- A shaft-mounted gearbox is kept from turning by an arm with a rubber bush at its end. This part holds that bush off the machine's mast.
- Datum: the outer face of the mast wall, which is 7 mm thick and has a 20 mm hole on the bush's axis.
- The bush's inner steel sleeve is 12.1 mm bore, 16 mm outside and 24 mm long. Its near end lies 38.5 mm from the datum.
- An M12 screw runs through the sleeve, this part and the wall into a tapped plate behind.
- Load: at most 1.6 kN across the axis at the sleeve's middle, in either direction, when the hoist's motor gives its peak torque.
- Indoors; twelve a year.

The side load acts 38.5 + 12 = 50.5 mm from the wall, so it tips the standoff with 81 N m. A 38.1 mm body gives a wide seat round the 20 mm hole, and about 14 kN of screw clamp keeps that seat closed.

The same clamp decides the material. The sleeve bears only on the ring between the 13.5 mm screw hole and its own 16 mm outside, which is 58 mm². At 14 kN that is about 240 MPa, too near the yield of common aluminium, so the part is C45.

A spigot 19.94 mm in diameter and 6 mm long drops into the wall's hole. It fixes the position and stays 1 mm short of the plate behind. All the features share one axis, so the part is turned from bright bar, then zinc-plated.

The part in FreeCAD (millimetres):

```python
"""Gearbox standoff. Its spigot goes into the mast's web; the torque arm's bush is screwed to its end."""

import FreeCAD as App
import Part
from FreeCAD import Vector

T19 = 19.05
CLEAR = {4: 4.8, 5: 5.5, 6: 6.6, 8: 9, 10: 11, 12: 13.5}
BEVEL_GAP = 60
TORQUE_SLEEVE_L = 24
STANDOFF_D, STANDOFF_L, STANDOFF_SPIGOT = 38.1, BEVEL_GAP - (T19 + TORQUE_SLEEVE_L) / 2, (20, 6)
STANDOFF_SPIGOT_D = STANDOFF_SPIGOT[0] - 0.06

body = Part.makeCylinder(STANDOFF_D / 2, STANDOFF_L)
spigot = Part.makeCylinder(STANDOFF_SPIGOT_D / 2, STANDOFF_SPIGOT[1], Vector(0, 0, -STANDOFF_SPIGOT[1]))
part = body.fuse(spigot).removeSplitter()

ends = [
    e
    for e in part.Edges
    if isinstance(e.Curve, Part.Circle)
    and (abs(e.CenterOfMass.z + STANDOFF_SPIGOT[1]) < 1e-4 or abs(e.CenterOfMass.z - STANDOFF_L) < 1e-4)
]
part = part.makeChamfer(0.5, ends)

hole = Part.makeCylinder(CLEAR[12] / 2, STANDOFF_L + STANDOFF_SPIGOT[1] + 2, Vector(0, 0, -STANDOFF_SPIGOT[1] - 1))
part = part.cut(hole)

result = part
Part.show(result)
```
